A delivery robot's hub motor turns on a fixed axle that sticks out on one side only. This part carries that axle on the base plate and keeps it from turning.

Datum: the plate's top face, under the axle; distances along the axle run inboard from the wheel's middle.

- Axle: 15 mm, centre 26 mm above the plate, with horizontal flats 12 mm apart from 47 to 82 mm inboard.
- A loose upper half presses on the top flat; its underside stands 30 mm above the plate.
- The motor's brake, 66 mm across, ends 43 mm inboard.
- Motor driver from 25 mm ahead of the axle, battery from 30 mm behind it.
- Load: 300 N upward at the wheel's middle, and 9 N m about the axle either way.
- The plate is 4 mm steel and is reached from below.
- 4,000 a year, for dry indoor use.

The torque decides the shape. The axle's flat is 9 mm wide, so 9 N m puts about 1,000 N on its edges. The part therefore holds the flat in a groove and doesn't rely on friction round the axle.

I mill it from 6061-T6 bar, 32 x 48 x 28 mm. The 32 mm runs along the axle, within the flats and clear of the brake. The groove is open at both ends, so a cutter runs straight through. It is 15.06 mm wide and 8 mm deep. Its floor lies 20 mm above the plate, under the lower flat, and its walls reach 2 mm past the axle's middle to hold it sideways. The upper half stays 2 mm clear, so its screws squeeze the axle and not the block.

Four M5 threads run right through, at 18 x 32 mm. They take the plate's screws from below and the upper half's from above. Two 4 mm dowels, 38 mm apart, fix the axle's direction, which screws in clearance holes would not.

CAD program (FreeCAD, mm):

```python
"""Axle block. z = 0 is its top face, 28 mm above the plate; x runs along the axle, and x = 0 lies 63 mm inboard of the wheel's middle."""

import FreeCAD as App
import Part
from FreeCAD import Vector

SIDES = (1, -1)  # left, right; the front is -y


def grid(dx, dy, x=0, y=0):
    """Four spots, dx by dy, about x and y."""
    return [(x + i * dx / 2, y + j * dy / 2) for j in SIDES for i in SIDES]


THICK = 4
EDGE = 0.5
DOWEL_L = 10
DOWEL_HOLE = 4.1
LEAD_IN = 0.4
LOWER_Z = 40
BED_Z = LOWER_Z + THICK
WHEEL_D = 140
AXLE_Z = WHEEL_D / 2
AXLE_D = 15
AXLE_FLATS = 12
CLAMP_W = 32
CLAMP_L = 48
CLAMP_R = 3
CLAMP_HOLES, CLAMP_DOWELS = grid(18, 32), [(0, 19), (0, -19)]
GROOVE_W = AXLE_D + 0.06
BLOCK_GROOVE = 8
BLOCK_Z = AXLE_Z - AXLE_FLATS / 2 + BLOCK_GROOVE
BLOCK_H = BLOCK_Z - BED_Z

height = BLOCK_H
groove = BLOCK_GROOVE
hole_d = 5
dowels = CLAMP_DOWELS

clamp = Part.makeBox(CLAMP_W, CLAMP_L, height, Vector(-CLAMP_W / 2, -CLAMP_L / 2, -height))
corners = [e for e in clamp.Edges if e.BoundBox.ZLength > height / 2]
clamp = clamp.makeFillet(CLAMP_R, corners)

# the groove's section, with its chamfered rims
half = GROOVE_W / 2
section = [
    (-half - EDGE, 0),
    (-half, -EDGE),
    (-half, -groove),
    (half, -groove),
    (half, -EDGE),
    (half + EDGE, 0),
]
points = [Vector(-CLAMP_W / 2, y, z) for y, z in section]
profile = Part.Face(Part.makePolygon(points + points[:1]))
clamp = clamp.cut(profile.extrude(Vector(CLAMP_W, 0, 0)))

for x, y in CLAMP_HOLES:
    clamp = clamp.cut(Part.makeCylinder(hole_d / 2, height + 2, Vector(x, y, -height - 1)))

for x, y in dowels:
    mouth = Vector(x, y, -height)
    clamp = clamp.cut(Part.makeCylinder(DOWEL_HOLE / 2, DOWEL_L - 2, mouth))
    clamp = clamp.cut(Part.makeCone(DOWEL_HOLE / 2 + LEAD_IN, DOWEL_HOLE / 2, LEAD_IN, mouth))

result = clamp.removeSplitter()
Part.show(result)
```
